The front of a travelling router guard faces the operator at hip to chest height. Its lower part is a flat steel panel with square corners, 1,226 mm wide and 254 mm high. Pad this panel, so that someone who leans or walks into it meets no hard face or sheet edge.

From the panel's lower near corner, which is on the operator's right as he faces it, a window opening runs from 88 to 938 mm across and from 95 to 205 mm up, with corners of 30 mm radius; it must stay clear to look through. A curved hood begins 256 mm up and stands 2 mm in front of the panel. The guard slides sideways past the operator and never moves toward him, so the pad doesn't have to stop the machine. It will be wiped down and blown clean of wood dust. We need 250 a year.

Nobody is driven against this face, so the pad needs comfort, not stopping distance: 24 mm of foam. I mould it with its own skin, because cut foam would fill with dust and tear when wiped.

It is 1,230 x 272 mm and laps the panel by about 2 mm at each side and at the top, and by 16 mm at the bottom, which covers the sheet's edges and its corners. The foam's own lower corners have a 20 mm radius. With a lap of 6 mm at the bottom, the square steel would stand out about 3 mm past them; 16 mm covers it with 1.5 mm to spare. At the top the pad meets the hood, and its upper corners are square. If it ended 12 mm lower, with rounded corners, it would leave a narrow strip of the panel bare, and also the two upper corners, with the top 21 mm of each side edge. The opening is 4 mm larger than the window all round, so a small error in bonding doesn't hide the view.

All front edges, including those round the window, have a 14 mm radius. Even the narrow strip above the window, 47 mm high, keeps a flat of 19 mm between its two radii.

The back is flat and is glued to the panel over its whole area. One simple mould does the job.

The model, in CadQuery:

```python
"""Nose cushion.

x runs from the operator into the guard, y from the panel's near side to its far side, z up.
The lower near corner of the panel's front face is at (-1310, -378.1, 940).
"""

import cadquery as cq

WALL_YS = (-380, 850)
NOSE = [(-1312, 1196), (-1350, 1400, 900), (-1265, 1745, 110), (-1070, 1760)]
APRON_X = -1310
APRON_Z = 940
APRON_WINDOW = ((-290, 560), (1035, 1145))


ys, zs = APRON_WINDOW
foot, top = APRON_Z - 16, NOSE[0][1]  # low enough for its rounded corners to cover the panel's square ones, and up to the hood

window = (
    cq.Workplane("XY", origin=(APRON_X - 24, ys[0] - 4, zs[0] - 4))
    .box(24, ys[1] - ys[0] + 8, zs[1] - zs[0] + 8, centered=False)
    .edges("|X")
    .fillet(34)
)

result = (
    cq.Workplane("XY", origin=(APRON_X - 24, WALL_YS[0], foot))
    .box(24, WALL_YS[1] - WALL_YS[0], top - foot, centered=False)
    .edges("|X")
    .edges("<Z")
    .fillet(20)
    .cut(window)
    .faces("<X")
    .edges()
    .fillet(14)
)
```
